- Closes the gear chamber on top of a small rotor pod and keeps fingers and grit off the gears. Splashed with fresh water, dropped now and then.
- Datum: rotor axis at the underside of the pod's floor; z up, x toward the motor.
- Pod rim at z 3.8: a 14.1 mm radius round the rotor axis, joined to 7.15 mm round the motor axis at x 14.
- Catches at 60°, 180° and 300° from x: slots 4.9 mm wide, inner wall at 13.15 mm radius, with a ledge to hook under at z 1.0, 0.35 mm deep.
- Two posts at (17.2, ±3.4), tops at z 6.5, with 1.1 mm pilots.
- Inside: a gear 24 mm across, up to z 6.9; a pinion 5.4 mm across, up to z 7.2.
- A turning stem of 8.6 mm leaves through the top; blades sweep above z 17.
- 200,000 a year, at toy cost.

At 200,000 a year this should be one moulding that drops from a tool without slides. PP is cheap, unharmed by water and flexible enough for snaps.

The shell follows the pod's outline with a 1.05 mm wall, and its roof rises from z 9 at the rim to z 11. That clears both gears. The 10 mm hole leaves 0.7 mm round the stem.

Three tabs, 4.4 mm wide, reach down into the slots, and small barbs hook 0.3 mm under the ledges. If a tab bent only below the rim, its strain would be 1.5 × 1.05 × 0.3 / 2.95² = 5.4%, which PP stands for a snap. A window in the roof above each barb lets mould steel reach down and form it in a straight pull.

The lobe over the pinion has no tab, so two 1.4 mm screws hold it on the posts, with their heads sunk in 3 mm pockets. Two 1 mm vents open in the lobe's roof, beyond the pinion.

The openings must not drop grit on the gears. A window that began at 10 mm radius would be 3.4 × 4.8 mm and lie over the large gear's teeth, which reach 12 mm. So its inner edge is at 12.2 mm at the roof, which leaves a slit 1.1 mm wide beside the teeth. The steel that reaches down through it is still 0.9 mm thick at its foot, and covers the barb. The vents start 2.9 mm from the motor axis, and the pinion's teeth end at 2.7 mm. Finer grit can still get in, as it can round the stem.

The part in build123d (millimetres):

```python
"""Gear cover."""

import math
from build123d import *

WALL, SKIN, DRAFT = 1.0, 0.9, 0.7
CLEAR = {1.4: 1.6, 1.6: 1.8, 1.7: 1.9, 2: 2.2}
POD_R, LOBE_R, SEAM_Z, COVER_EDGE, COVER_CROWN = 14.25, 7.3, 3.8, 9, 11
ROTOR_MODULE = 0.4
PINION_TEETH = 11
GEAR_TEETH = 59
MOTOR_AT = ROTOR_MODULE * (PINION_TEETH + GEAR_TEETH) / 2
TAB_ANGLES, TAB_W, TAB_R, BARB, BARB_Z = (60, 180, 300), 4.6, 13.2, 0.3, WALL - 0.15
COVER_SCREWS = [(17.2, 3.4), (17.2, -3.4)]
COVER_POST = 6.5
STEM_D = 8.6


def cone(d, z0, z1, at=(0, 0), draft=DRAFT, on=Plane.XY):
    """A round solid, d across at z0, that narrows toward z1 by its draft."""
    base = Plane(on.from_local_coords((*at, z0)), on.x_dir, on.z_dir * math.copysign(1, z1 - z0))
    length = abs(z1 - z0)
    if not draft:
        return Solid.make_cylinder(d / 2, length, base)
    return Solid.make_cone(d / 2, d / 2 - length * math.tan(math.radians(draft)), length, base)


def holes(d, z0, z1, places=((0, 0),), draft=0, on=Plane.XY):
    add([cone(d, z0, z1, at, draft, on) for at in places], mode=Mode.SUBTRACT)


def wedge(x0, x1, y0, y1, z0, z1, draft=DRAFT):
    """A block of that plan at z0, which narrows toward z1 by its draft."""
    lean = abs(z1 - z0) * math.tan(math.radians(draft))
    (x0, x1), (y0, y1) = sorted((x0, x1)), sorted((y0, y1))
    return Solid.make_loft([Wire.make_polygon([(x0 + k, y0 + k, z), (x1 - k, y0 + k, z), (x1 - k, y1 - k, z), (x0 + k, y1 - k, z)]) for k, z in ((0, z0), (lean, z1))], ruled=True)


def rounded(corners, z=0):
    """A closed outline through corners (x, y) or (x, y, radius)."""
    points, edges, ends = [Vector(c[0], c[1], z) for c in corners], [], []
    for k, corner in enumerate(corners):
        at, r = points[k], corner[2] if len(corner) > 2 else 0
        back, ahead = (points[k - 1] - at).normalized(), (points[(k + 1) % len(points)] - at).normalized()
        half = math.acos(back.dot(ahead)) / 2
        ends.append((at + back * (r / math.tan(half)), at + (back + ahead).normalized() * (r / math.sin(half) - r), at + ahead * (r / math.tan(half))))
    for k, (first, middle, last) in enumerate(ends):
        edges.append(Edge.make_line(ends[k - 1][2], first))
        if (first - last).length > 1e-6:
            edges.append(Edge.make_three_point_arc(first, middle, last))
    return Wire(edges)


COVER_SEAT = COVER_POST + 0.9


def cover_form(wall):
    roof = min(wall, SKIN)
    with BuildPart() as part:
        with BuildSketch(Plane.XZ):
            add(Face(rounded([(0, SEAM_Z), (POD_R - wall, SEAM_Z), (POD_R - wall - 0.1, COVER_EDGE - roof, 0.8 - 0.5 * wall), (5, COVER_CROWN - roof, 10), (0, COVER_CROWN - roof)])))
        revolve(axis=Axis.Z)
        lobe = cone(2 * (LOBE_R - wall), SEAM_Z, COVER_EDGE + 0.4 - wall, (MOTOR_AT, 0), 1)
        add(lobe.fillet(0.8 - 0.5 * wall, lobe.faces().sort_by(Axis.Z)[-1].edges()))
    return part.part


def cover_windows():
    """One over each barb: a slit outside the large gear's teeth."""
    top = COVER_CROWN + 1
    window = (cone(2 * TAB_R, BARB_Z, top, draft=-0.6) - cone(24.6, BARB_Z, top)) & wedge(0, 20, -TAB_W / 2, TAB_W / 2, BARB_Z, top, -DRAFT)
    return [Rot(0, 0, a) * window for a in TAB_ANGLES]


with BuildPart() as cover:
    add(cover_form(0))
    add(cover_form(POD_R - TAB_R), mode=Mode.SUBTRACT)
    holes(STEM_D + 1.4, SEAM_Z, COVER_CROWN + 1)
    for angle in TAB_ANGLES:
        hook = [(TAB_R, SEAM_Z), (TAB_R, BARB_Z), (TAB_R - BARB - 0.05, BARB_Z), (TAB_R - BARB - 0.05, BARB_Z - 0.25), (TAB_R + 0.1, 0.05), (POD_R - 0.1, 0.05), (POD_R, SEAM_Z)]
        tab = Solid.revolve(Plane.XZ.rotated((0, 0, -20)) * Face(rounded(hook)), 40, Axis.Z) & wedge(0, 20, 0.1 - TAB_W / 2, TAB_W / 2 - 0.1, SEAM_Z, 0, 6)
        add(Rot(0, 0, angle) * tab)
    add(cover_windows(), mode=Mode.SUBTRACT)
    # sunk screws, and vents beyond the pinion
    pads = cone(2 * LOBE_R - 1, 0, 12, (MOTOR_AT, 0), 0) - cone(5.9, 0, COVER_SEAT, (MOTOR_AT, 0), 0)
    add([cone(4.6, COVER_POST, COVER_EDGE, at, 0) & pads for at in COVER_SCREWS])
    holes(3, COVER_SEAT, COVER_CROWN, COVER_SCREWS)
    holes(CLEAR[1.4], COVER_POST, COVER_SEAT, COVER_SCREWS)
    holes(1, COVER_POST, COVER_CROWN, [(MOTOR_AT + 3.4, 0), (MOTOR_AT + 5.1, 0)])

result = cover.part
```
